Under each of the robot's hands is a castor, and this is its leg. Use the roller axle as datum. The axle is 7.15 mm across, level, and turns at up to about 115 rpm straight ahead and about 220 rpm when the robot turns on the spot. A roller runs on each side, with its inner face 5.1 mm from the middle; the floor is 21 mm below. Directly above the axle, a level link has a 7.5 mm hole through it, with an 8.2 mm mouth 0.9 mm deep; its underside is 15.1 mm up. The leg must hold in that hole by itself and come out again by hand. Expect up to 3.4 N upward from the floor, and about a third of that sideways when the castor swings round. Dry, dusty floors. Please keep it useful on our 10 mm grid for other builds. 60,000 a year.

Between the rollers there are 10.2 mm, so the leg is a rod 9.8 mm square. Three holes at 10 mm pitch put the axle in the middle one. The lower end hangs 14.9 mm below the axle, 6 mm clear of the floor.

The middle hole runs crosswise and the outer two the other way, so a child can join pieces in both directions. It tapers from both faces to about 7.4 mm and lets the axle spin dry with 0.24 mm of play.

A hollow peg on top presses into the link, 0.18 mm tight on two ribs. The floor contact lies straight below it, so side forces bend the peg but hardly twist it: 1.1 N × 36 mm is 40 N·mm, about 1 MPa. Injection moulded ABS carries that easily. The mould parts at mid-thickness, with slides for the cross hole and the peg.

The part in build123d (millimetres):

```python
"""Roller holder, drawn lying down: x points up the leg from the middle of its lowest hole, and the roller axle runs along y at x = 10."""

from functools import cache
from math import atan2, cos, degrees, hypot, radians, sin, tan
from build123d import *

PITCH = 10
GAP = 0.2  # between neighbours on the grid
THICK = PITCH - GAP
HALF = THICK / 2
WALL = 1.3
HOLE, MOUTH, MOUTH_DEPTH = 7.5, 8.2, 0.9
GRIP = 0.18
PEG_LENGTH, PEG_BORE, COLLAR = 5, 5, 8
PEG_ROOT = 7.45
PEG_TIP = 7.15
PEG_RIB = 1.6
LAND = 1.5  # the length of a rib's crest
DRAFT = 0.6
BORE_DRAFT = 0.8
MOUTH_DRAFT = 2
LEAD_IN = 0.4
POCKET_WIDTH, POCKET_TIP, POCKET_FLOOR = 3.3, 1.6, 1  # three-cornered pockets between parallel holes one pitch apart; this part has none
TUBE, SADDLE_DEPTH = 9.6, 2.4  # a cross hole's tube, and the pocket that it shows in


def rect(width, height, radius=0, at=(0, 0)):
    with BuildSketch() as sketch:
        with Locations(at):
            RectangleRounded(width, height, radius) if radius else Rectangle(width, height)
    return sketch.sketch


def disc(diameter, at=(0, 0)):
    with BuildSketch() as sketch:
        with Locations(at):
            Circle(diameter / 2)
    return sketch.sketch


def outline(*points):
    area = sum(a[0] * b[1] - a[1] * b[0] for a, b in zip(points, points[1:] + points[:1]))
    with BuildSketch() as sketch:
        Polygon(*(points if area > 0 else points[::-1]), align=None)
    return sketch.sketch


def polar(radius, angle):
    return radius * cos(radians(angle)), radius * sin(radians(angle))


def prism(sketch, start, end, draft=DRAFT, mode=Mode.ADD, plane=Plane.XY):
    """Extrudes a sketch from height start to end over a plane, narrowing by the draft as it goes."""
    solid = extrude(sketch, amount=abs(end - start), taper=draft, mode=Mode.PRIVATE)
    solid = solid.mirror(Plane.XY) if end < start else solid
    return add(solid.moved(plane.location * Pos(Z=start)), mode=mode)


def turned(*profile, mode=Mode.ADD, plane=Plane.XY):
    """Revolves a profile of (radius, height) about a plane's normal."""
    solid = revolve(Plane.XZ * outline(*profile), Axis.Z, mode=Mode.PRIVATE)
    return add(solid.moved(plane.location), mode=mode)


def slope(length, angle=DRAFT):
    return length * tan(radians(angle))


def hole_radius(depth):
    """A kit hole's radius at a depth below its face."""
    return HOLE / 2 - slope(depth - MOUTH_DEPTH, BORE_DRAFT)


def kit_hole(depth, plane=Plane.XY):
    """A kit hole with its stepped mouth, down from the plane."""
    seat = MOUTH / 2 - slope(MOUTH_DEPTH, MOUTH_DRAFT)
    turned((0, 1), (MOUTH / 2 + slope(1, MOUTH_DRAFT), 1), (seat, -MOUTH_DEPTH), (HOLE / 2, -MOUTH_DEPTH), (hole_radius(depth), -depth), (0, -depth), mode=Mode.SUBTRACT, plane=plane)


@cache
def peg(length=PEG_LENGTH):
    """A kit peg, solid. Its collar bottoms in the other piece's mouth; it touches the hole with two ribs only, along y."""
    seat, shoulder = GAP + MOUTH_DEPTH, PEG_LENGTH - 2 * LEAD_IN
    crest = [(hole_radius(z - GAP) + GRIP / 2, z) for z in (shoulder - LAND, shoulder)]
    tip = [(PEG_TIP / 2, z) for z in sorted({PEG_LENGTH - LEAD_IN, length - LEAD_IN})]
    with BuildPart() as piece:
        turned((0, seat), (HOLE / 2, seat), *crest, (PEG_TIP / 2 - LEAD_IN, PEG_LENGTH), (0, PEG_LENGTH))
        prism(rect(PEG_RIB, COLLAR), 0, PEG_LENGTH, 0, Mode.INTERSECT)
        turned((0, -0.3), (COLLAR / 2, -0.3), (COLLAR / 2, seat), (PEG_ROOT / 2, seat), *tip, (PEG_TIP / 2 - 0.3, length), (0, length))
    return piece.part


def kit_peg(foot, along, hollow=True):
    """A peg that lies in the parting, its ribs up and down. They press a hollow peg oval, and that is its spring."""
    plane = Plane(foot, x_dir=Vector(along).cross(Vector(0, 0, 1)), z_dir=along)
    add(peg().moved(plane.location))
    if hollow:
        prism(disc(PEG_BORE), PEG_LENGTH, GAP, BORE_DRAFT, Mode.SUBTRACT, plane)


def facing(origin, normal):
    return Plane(origin, z_dir=normal)


def row(count, start=(0, 0), angle=0):
    return [(start[0] + polar(k * PITCH, angle)[0], start[1] + polar(k * PITCH, angle)[1]) for k in range(count)]


def holes_and_pockets(holes, half=HALF, plain=()):
    """In the upper half of a rod or frame: kit holes, and pockets on both sides between each two neighbours."""
    with Locations(*holes):
        kit_hole(half + 1, Plane.XY.offset(half))
    pairs = [(a, b) for a in holes for b in holes if a < b and hypot(a[0] - b[0], a[1] - b[1]) < 1.3 * PITCH and a not in plain and b not in plain]
    corner = outline((-POCKET_WIDTH / 2, HALF - WALL), (0, POCKET_TIP), (POCKET_WIDTH / 2, HALF - WALL))
    if pairs:
        with Locations(*[Pos((a[0] + b[0]) / 2, (a[1] + b[1]) / 2) * Rot(Z=degrees(atan2(b[1] - a[1], b[0] - a[0])) + side) for a, b in pairs for side in (0, 180)]):
            prism(corner, half, POCKET_FLOOR, 1, Mode.SUBTRACT)


@cache
def saddle(length, neighbours):
    """The pocket over a cross hole that runs along y: it lays that hole's tube bare."""
    with BuildPart() as pocket:
        prism(rect(length, THICK - 2 * WALL), HALF, HALF - SADDLE_DEPTH, 1)
        Cylinder(TUBE / 2, THICK, rotation=(90, 0, 0), mode=Mode.SUBTRACT)
        for x in neighbours:
            prism(disc(THICK + 0.1, (x, 0)), 0, HALF + 1, mode=Mode.SUBTRACT)
    return pocket.part


count = 3

with BuildPart() as piece:
    length = (count - 1) * PITCH
    prism(rect(length + THICK, THICK, 0.3, (length / 2, 0)), 0, HALF)
    holes_and_pockets(row(count)[::2])
    with Locations(*row(count)[1::2]):
        add(saddle(1.4 * PITCH, (-PITCH, PITCH)), mode=Mode.SUBTRACT)
    mirror(about=Plane.XY)
    with Locations(*row(count)[1::2]):
        for side in (-1, 1):
            kit_hole(HALF + 1, facing((0, side * HALF, 0), (0, side, 0)))
    kit_peg((length + HALF, 0, 0), (1, 0, 0))

result = piece.part
```
